Design the piece that keeps a delivery robot's battery from sliding on the steel floor of the frame. The pack measures 200 mm across, 190 mm along and 130 mm high, weighs 8.5 kg, has edges rounded at 4 mm and lies on a 3 mm rubber pad; a strap over it, not part of this job, holds it down. The hardest stop is the empty robot's, from 1 m/s: its brakes give 343 N at the tyres, and it weighs 51 kg.

Taking the pack's middle and the floor's top as datum, a bulkhead stands 100 mm ahead and a converter begins 110 mm behind. A 6 mm motor lead passes on each side, 109 mm from the middle and 27 mm up. It's dry in there, and the pack must lift straight out. We build 300 robots a year.

If the tyres grip, stopping takes 343 / 51 = 6.7 m/s², or 57 N on the pack. Even at the top of an end lip that gives only 57 x 26 / (180 x 2² / 6) = 12 N/mm² in bending, so strength doesn't set the thickness. 2 mm S235 folds easily and welds to the floor.

The blank is a cross with one upturned lip on each arm. The corners stay open, so there are no corner seams to weld and the pack's rounded edges touch nothing. Inside, the lips stand 201 x 191 mm apart, which leaves 0.5 mm round the pack. They are 26 mm high; less the tray's own 2 mm and the pad, 21 mm of pack sits behind them.

The end lips are 180 mm wide and the side lips 90 mm. The side lips' outer faces lie 102.5 mm from the middle, 3.5 mm short of the motor leads. All four lips have their top corners rounded at 5 mm.

The model, in CadQuery:

```python
"""Battery tray."""

import cadquery as cq

PLATE_T = 2
BATTERY = (200, 190, 130)
LIP_H = 26
STRAP_W = 90


def channel(plane, lip, width):
    """A sheet bent up into a lip at both ends, at an inside radius of its own thickness."""
    r = PLATE_T
    outer = r + PLATE_T
    return (
        cq.Workplane(plane)
        .moveTo(-lip, LIP_H)
        .lineTo(-lip, outer)
        .tangentArcPoint((outer, -outer))
        .lineTo(lip - outer, 0)
        .tangentArcPoint((outer, outer))
        .lineTo(lip, LIP_H)
        .lineTo(lip - PLATE_T, LIP_H)
        .lineTo(lip - PLATE_T, outer)
        .tangentArcPoint((-r, -r))
        .lineTo(-lip + outer, PLATE_T)
        .tangentArcPoint((-r, r))
        .lineTo(-lip + PLATE_T, LIP_H)
        .close()
        .extrude(width / 2, both=True)
    )


side, end = [size / 2 + 0.5 + PLATE_T for size in BATTERY[:2]]
tray = channel("YZ", end, BATTERY[0] - 20).union(channel("XZ", side, STRAP_W))

# Round the top corners of the lips
result = (
    tray.faces(">Z")
    .edges()
    .filter(lambda e: e.Length() < PLATE_T + 0.01)
    .fillet(5)
)
```
